- Purpose: turn a plastic tape reel by one of its drive slots. The reel is put on and taken off by hand.
- Datum: the face that the reel lies against, and the reel's axis.
- Seat: a reamed 3.00 mm hole, 8.5 mm from the axis, in an aluminium disc 10 mm thick or in a brass hub 6 mm thick. Behind the hub, 7 mm from the datum face, another piece turns.
- Slot: radial, 1.5 mm wide at its narrowest, from the 13 mm bore out to a radius of 10.1 mm, and deeper than 20 mm. A 12.8 mm arbor fills the bore.
- Load across the slot, for each of three pins that share it: 80 N at the motor's rated torque, 160 N if it stalls.
- Clean, dry hall.
- Quantity: four a machine, 160 a year.

The narrowest slot decides the shape. A round pin that fits it would be under 1.5 mm thick in every direction. I turn a 3.03 mm pin from 304 stainless bar and mill two flats on its front 4 mm. This leaves a tang 1.3 mm thick, with 0.2 mm of play, but 3 mm wide along the radius. It reaches from 7.0 to 10.0 mm, clear of the arbor and, with the reel centred, just clear of the slot's end.

The round part is 6 mm long. It is pressed in with 0.03 mm of interference up to the tang, and ends flush with the back of the thinner seat. Chamfered ends help pressing. In loading, the chamfer leads the tang in along the radius only: across the slot its edges stay square, with 0.1 mm of play a side, so the reel is turned by hand until it drops on.

At the tang's root, 80 N x 2 mm / 0.8 mm³ gives 200 MPa, just under the yield of annealed 304. A stall doubles this, so the bar must be cold-drawn, with a yield above 400 MPa, or the motor's current limited.

The model, in build123d:

```python
"""Reel pin. Pressed in up to its tang, which lies along the radius.

The origin is on the pin's own axis, 8.5 from the reel's, in the face that the reel lies against. X runs along the radius, Z into the reel.
"""

from build123d import *

TIGHT = 0.03  # interference of a turned piece in a reamed hole
REEL_PIN_D = 3
REEL_PIN_Z = (-6, 4)
REEL_TANG_T = 1.3
ADD, CUT = Mode.ADD, Mode.SUBTRACT
SIDES = (-1, 1)


def about(width, middle=0):
    return (middle - width / 2, middle + width / 2)


def mid(span):
    return (span[0] + span[1]) / 2


def extent(span):
    return abs(span[1] - span[0])


def outline(corners):
    """A polygon; a corner with a third number is rounded to that radius."""
    with BuildSketch() as sketch:
        Polygon(*[c[:2] for c in corners], align=None)
        for radius in sorted({c[2] for c in corners if len(c) > 2}):
            spots = [Vector(c[:2]) for c in corners if c[2:] == (radius,)]
            fillet([v for v in sketch.vertices() if any((Vector(v) - s).length < 1e-5 for s in spots)], radius)
    return sketch.sketch


def block(x, y, z, mode=ADD):
    with Locations((mid(x), mid(y), mid(z))):
        Box(extent(x), extent(y), extent(z), mode=mode)


def turned(corners, mode=ADD):
    """A closed section of (diameter, z) corners, revolved about Z."""
    revolve(Plane.XZ * outline([(c[0] / 2, *c[1:]) for c in corners]), Axis.Z, mode=mode)


def stepped(start, *steps, hole=0, lead=0.3):
    """A turned piece along Z from start through (diameter, to z) steps, with a lead-in at both ends."""
    corners, z = [], start
    for d, end in steps:
        corners += [(d, z), (d, end)]
        z = end
    first, last = steps[0][0], steps[-1][0]
    turned([(hole, start), (first - 2 * lead, start), (first, start + lead), *corners[1:-1], (last, z - lead), (last - 2 * lead, z), (hole, z)])


with BuildPart() as pin:
    stepped(REEL_PIN_Z[0], (REEL_PIN_D + TIGHT, REEL_PIN_Z[1]))
    for side in SIDES:
        block(about(2 * REEL_PIN_D), (side * REEL_TANG_T / 2, side * REEL_PIN_D), (0, REEL_PIN_Z[1]), CUT)

result = pin.part
```
